Half of a robot's elbow is covered by this piece, which should look like a plain disc matching the 106 mm disc on the forearm. It mounts on a plate's inner face; distances run along the elbow's axis from that face, inward positive. The plate has M3 threads 42 mm fore and aft of the axis. Its motor, 62 mm across, reaches 22.5 mm inward, screw heads on a 56 mm circle reach 24.2 mm, and an encoder 22 mm across reaches 28.5 mm. The forearm's disc begins at −11 mm and turns against this one. The plate's 36 mm wide neck leaves upward with a 5.5 mm cable on each edge, and the upper arm's floor is 57 mm above the axis. Ten a year.

The cup is 106 mm across, like its partner, which leaves 4 mm under the upper arm. Its rim ends at −9 mm, a 2 mm gap to the turning disc.

A flat face deep enough for the encoder would make the whole disc thicker. Instead the face lies 26 mm inward and only its middle bulges, by 6 mm over a 76 mm circle. With a 2 mm wall, the hollow behind the bulge clears the encoder by about 1 mm and the screw heads by about 2 mm.

A slot 50 mm wide in the top passes the neck with both cables. Two 10 mm bosses run from the face to the plate, with the M3 heads sunk to a 3 mm floor. Deep bosses inside a thin shell suit resin printing at this number; the outside is sanded and painted, with a 5 mm edge radius.

The model, in build123d:

```python
"""Inner elbow cup, placed as in the robot: z is up, the elbow's axis runs along x at y = 0 and z = 1020, the plate's inner face lies at x = 282, and inward is -x."""

import functools
import math
from build123d import *

X = Vector(1, 0, 0)
Y = Vector(0, 1, 0)
CLEAR = {2: 2.4, 2.2: 2.6, 2.5: 2.9, 2.9: 3.3, 3: 3.4, 3.5: 4, 4: 4.5, 5: 5.5, 6: 6.6, 8: 9, 10: 11}  # clearance holes
COVER = 2
ELBOW_Z = 1020
ARM_X = 292
UPPER_Z = 1077
ELBOW_D = 106
ELBOW_W = 72
ELBOW_GAP = 2
ELBOW_EDGE = 5
ELBOW_DOME = (76, 6)
PLATE = 8
ELBOW_NECK = 36
ELBOW_X = 290
CUP_SCREW_R = 42


def sin(angle):
    return math.sin(math.radians(angle))


def cos(angle):
    return math.cos(math.radians(angle))


def circle_of(d, count, start=0, about=(0, 0)):
    """Points on a bolt circle."""
    return [(about[0] + d / 2 * cos(start + 360 * k / count), about[1] + d / 2 * sin(start + 360 * k / count)) for k in range(count)]


def at_x(x, points):
    return [(x, y, z) for y, z in points]


def facing(point, way, across=None):
    """A place whose z runs along way."""
    way = Vector(way)
    return Plane(point, x_dir=across or (Y if abs(way.X) > 0.99 else X - way * way.X), z_dir=way).location


def slab(x0, x1, y0, y1, z0, z1):
    return Solid.make_box(abs(x1 - x0), abs(y1 - y0), abs(z1 - z0), Plane((min(x0, x1), min(y0, y1), min(z0, z1))))


def rod(d, start, way, length):
    return Solid.make_cylinder(d / 2, length, Plane(facing(start, way)))


def drill(points, way, d, depth):
    add([rod(d, p, way, depth) for p in points], mode=Mode.SUBTRACT)


def boss(points, way, d, high):
    add([rod(d, p, way, high) for p in points])


def near(items, points):
    """Those of the items, here faces, that lie nearest to the points."""
    return [min(items, key=lambda item: (item.center() - Vector(p)).length) for p in points]


def dome(d, high):
    """A spherical cap that stands on z = 0."""
    with BuildPart() as part:
        with BuildSketch(Plane.XZ):
            with BuildLine():
                RadiusArc((0, high), (d / 2, 0), (d * d / 4 + high * high) / (2 * high))
                Polyline((d / 2, 0), (0, 0), (0, high))
            make_face()
        revolve(axis=Axis.Z)
    return part.part


ELBOW = (0, ELBOW_Z)  # y and z of the elbow's axis
INNER_CUP_HOLES = circle_of(2 * CUP_SCREW_R, 2, 0, ELBOW)
SUNK = (6.6, 3)  # counterbore for an M3 head in a cover, and the floor under it


def cover_bosses(x, points, way, form, long):
    """Bosses from a plate at x out to a cover's wall, each with a sunk M3 screw."""
    add([rod(SUNK[0] + 3.4, p, way, long) & form for p in at_x(x, points)])
    drill(at_x(x, points), way, CLEAR[3], long)
    drill(at_x(x + way.X * SUNK[1], points), way, SUNK[0], long)


@functools.cache
def cup_form(inset, s):
    """An elbow disc: s is -1 for the upper arm's, 1 for the forearm's."""
    face = ARM_X + s * (ELBOW_W / 2 - inset)
    with BuildPart() as form:
        boss([(face, *ELBOW)], -s * X, ELBOW_D - 2 * inset, (ELBOW_W - ELBOW_GAP) / 2 - inset)
        fillet(near(form.faces(), [(face, *ELBOW)])[0].edges(), ELBOW_EDGE - inset)
        add(facing((face, *ELBOW), s * X) * dome(*ELBOW_DOME))
    return form.part


with BuildPart() as cup:
    add(cup_form(0, -1))
    add(cup_form(COVER, -1), mode=Mode.SUBTRACT)
    add(slab(ARM_X - 20, ARM_X, -ELBOW_NECK / 2 - 7, ELBOW_NECK / 2 + 7, ELBOW_Z + 40, UPPER_Z), mode=Mode.SUBTRACT)
    cover_bosses(ELBOW_X - PLATE, INNER_CUP_HOLES, -X, cup_form(COVER / 2, -1), 35)

result = cup.part
```
